Six of these columns hold the payload deck of a small wheeled robot base above its lower deck, so 1,800 are needed a year. Taking the lower deck's top face as zero, an M3 screw comes up 5 mm through a 3.4 mm hole, and at 60 mm a 10 mm long extension seats on the column with an M3 stud 7 mm long; the upper deck lies on that extension at 70 mm, and the two decks keep the column's ends upright. Indoors and dry, one column may have to bear 98 N downward together with 10 N sideways at the upper deck, and the nearest obstacles are 7 mm screw heads whose centres are 13.5 mm from its axis.

The column has to be slim, easy to tighten and threaded at both ends. Brass hexagon bar, 4.7 mm across flats, gives a spanner its grip without any milling. It is sawn, faced to 60 mm, chamfered and tapped, and needs no coating indoors.

Both ends have 8 mm of full M3 thread in a hole drilled 10 mm deep. That takes the 7 mm stud with 1 mm to spare. The 5 mm screw would need less, but equal ends let the fitter use the piece either way up.

About 12 mm² of brass remains round the thread, so 98 N gives 8 MPa. With both ends held upright, 10 N sideways bends the foot with half the 70 mm height as lever: 350 N·mm / 9.4 mm³ = 37 MPa. Both are low for this brass.

CAD program (CadQuery, mm):

```python
"""Standoff."""

import math

import cadquery as cq

PITCH = {2.5: 0.45, 3: 0.5, 4: 0.7}
POST_AF = 4.7
POST_CHAMFER = (POST_AF - 0.2, POST_AF + 1, 0.35)  # diameter at the end, diameter further on, length
STANDOFF_L = 60
STANDOFF_THREAD_L, STANDOFF_DRILL_L = 8, 10


def half_section(*points):
    """The sketch that a turned piece is revolved from, through (diameter, z) points."""
    return cq.Workplane("XZ").polyline([(d / 2, z) for d, z in points]).close()


def tapped_hole(d, thread, drilled, mouth=0, way=-1):
    """Half section of a blind tapped hole that ends in the drill's point."""
    core = d - PITCH[d]
    steps = [(0, 0), (d, 0), (d, thread), (core, thread), (core, drilled), (0, drilled + 0.3 * core)]
    return half_section(*[(x, mouth + way * z) for x, z in steps])


def post_hexagon():
    return cq.Workplane("XY").polygon(6, POST_AF / math.cos(math.pi / 6))


def post_chamfers(length):
    """Half section that chamfers the corners at both ends of a hexagon post."""
    inner, outer, rise = POST_CHAMFER
    return half_section((0, 0), (inner, 0), (outer, rise), (outer, length - rise), (inner, length), (0, length))


result = (
    post_hexagon()
    .extrude(STANDOFF_L)
    .intersect(post_chamfers(STANDOFF_L).revolve(360, (0, 0, 0), (0, 1, 0)))
    .cut(tapped_hole(3, STANDOFF_THREAD_L, STANDOFF_DRILL_L, 0, 1).revolve(360, (0, 0, 0), (0, 1, 0)))
    .cut(tapped_hole(3, STANDOFF_THREAD_L, STANDOFF_DRILL_L, STANDOFF_L).revolve(360, (0, 0, 0), (0, 1, 0)))
)
```
